Turning a chuck's nut drives three toothed jaws along bores that lean 15° to the axis, but the nut must enter a groove in the body from the side, so it comes as two half-rings, and this is one of them. In mm rearward from the closed jaw tips, the groove runs from 37.1 to 45.0 with a floor radius of 11.4, a thrust washer (30.9 bore, 36.8 outside) bears on the nut's rear face at 43.7, and a steel ring of 36.92 bore encloses both halves from 38.2 rearward and must turn them with 12 Nm. The jaw teeth have 1.6 lead, right-hand, on a pitch cone of radius 11.94 at 37.3 that widens at 15°, with roots 0.5 inside it; each jaw takes 2.2 kN, two may bear on one half, and 200,000 are needed a year.

The half must carry up to 4.4 kN on small teeth without wearing, so it is milled from 16MnCr5, case-hardened, and ground together with its partner.

- **Thread:** the load flank is square to the axis, so thrust has no radial part that would drive the halves apart. Crests stand 0.35 mm inside the pitch cone, 0.15 mm clear of the jaws' roots. At the rear a 1.2 mm high chamfer removes the thin end of the thread.
- **Joint:** a vee groove with flanks at 30° to the axis runs across both joint faces. With a matching ridge on the partner, the halves cannot shift along the axis, and the washer keeps a flat seat.
- **Outside:** 37.0 mm across, a 0.08 mm press fit in the ring. A 1 mm chamfer at the front leads the ring on.
- **Drive:** two holes, 3 mm across and 0.6 mm deep, let the ring be staked in, so torque does not rest on the press fit alone.

The part in CadQuery (millimetres):

```python
"""Nut half A."""

from math import cos, radians, sin, tan
import cadquery as cq

JAW_ANGLE = 15
SLOPE = tan(radians(JAW_ANGLE))
LEAD = 1.6
PITCH_R = 1.95
ADDENDUM = 0.35
DEDENDUM = 0.5
ROOT_W, ROOT_FILLET, BACK_ANGLE, GAP_DEPTH = 0.35, 0.2, 38, 1.3
NUT_R = 18.5
NUT_Z = 37.3
NUT_TOP_Z = 43.7
NUT_CHAMFER = 1
HALVES = {"A": 1, "B": -1}  # side of the joint, along y
JOINT_ANGLE = 30
INDENT_D, INDENT_DEPTH, INDENT_Z, INDENT_AT = 3, 0.6, 41.2, 45  # two in each half
RING_T = 1.2
SLEEVE_R = 42.7 / 2


def pitch_r(z):
    return PITCH_R + z * SLOPE


def thread_gap():
    """A gap between two teeth, open toward +x; its load flank lies along the x axis."""
    return (
        cq.Sketch()
        .polygon([(0, 0), (GAP_DEPTH, 0), (GAP_DEPTH, ROOT_W + GAP_DEPTH * tan(radians(BACK_ANGLE))), (0, ROOT_W), (0, 0)])
        .vertices("<X")
        .fillet(ROOT_FILLET)
    )


def gap_location(angle, z):
    """The root of the gap at this angle around the nut, with the gap open toward the axis."""
    c, s = cos(radians(angle)), sin(radians(angle))
    r = pitch_r(z) + DEDENDUM
    return cq.Location(cq.Plane(origin=(r * c, r * s, z), xDir=(-c, -s, 0), normal=(s, -c, 0)))


NUT_MIDDLE = (NUT_Z + NUT_TOP_Z) / 2
VEE = (NUT_MIDDLE - NUT_Z) * tan(radians(JOINT_ANGLE))
FADE = 1.2  # a chamfer takes the thin rear end of the thread down to its root
NUT_BORE = [(pitch_r(NUT_TOP_Z) + DEDENDUM, NUT_TOP_Z), (pitch_r(NUT_TOP_Z - FADE) - ADDENDUM, NUT_TOP_Z - FADE), (pitch_r(NUT_Z) - ADDENDUM, NUT_Z)]
NUT_OUTSIDE = [(NUT_R - NUT_CHAMFER, NUT_Z), (NUT_R, NUT_Z + NUT_CHAMFER), (NUT_R, NUT_TOP_Z)]
side = HALVES["A"]

gap = thread_gap()
half = cq.Workplane("XZ").polyline(NUT_BORE + NUT_OUTSIDE).close().revolve(360, (0, 0, 0), (0, 1, 0))

joint = (
    cq.Workplane("YZ")
    .polyline([(-VEE / 2, NUT_Z), (VEE / 2, NUT_MIDDLE), (-VEE / 2, NUT_TOP_Z), (-side * SLEEVE_R, NUT_TOP_Z), (-side * SLEEVE_R, NUT_Z)])
    .close()
    .extrude(SLEEVE_R, both=True)
)
half = half.cut(joint)

for turn in range(-1, 6):
    sections = [
        gap.moved(gap_location(angle, NUT_Z + LEAD * (turn + angle / 360)))
        for angle in range(90 * side - 100, 90 * side + 101, 20)
    ]
    half = half.cut(cq.Workplane("XY").placeSketch(*sections).loft())

indent = cq.Workplane("YZ", origin=(NUT_R - INDENT_DEPTH, 0, INDENT_Z)).circle(INDENT_D / 2).extrude(RING_T)
for place in (side * INDENT_AT, side * (180 - INDENT_AT)):
    half = half.cut(indent.rotate((0, 0, 0), (0, 0, 1), place))

result = half
```
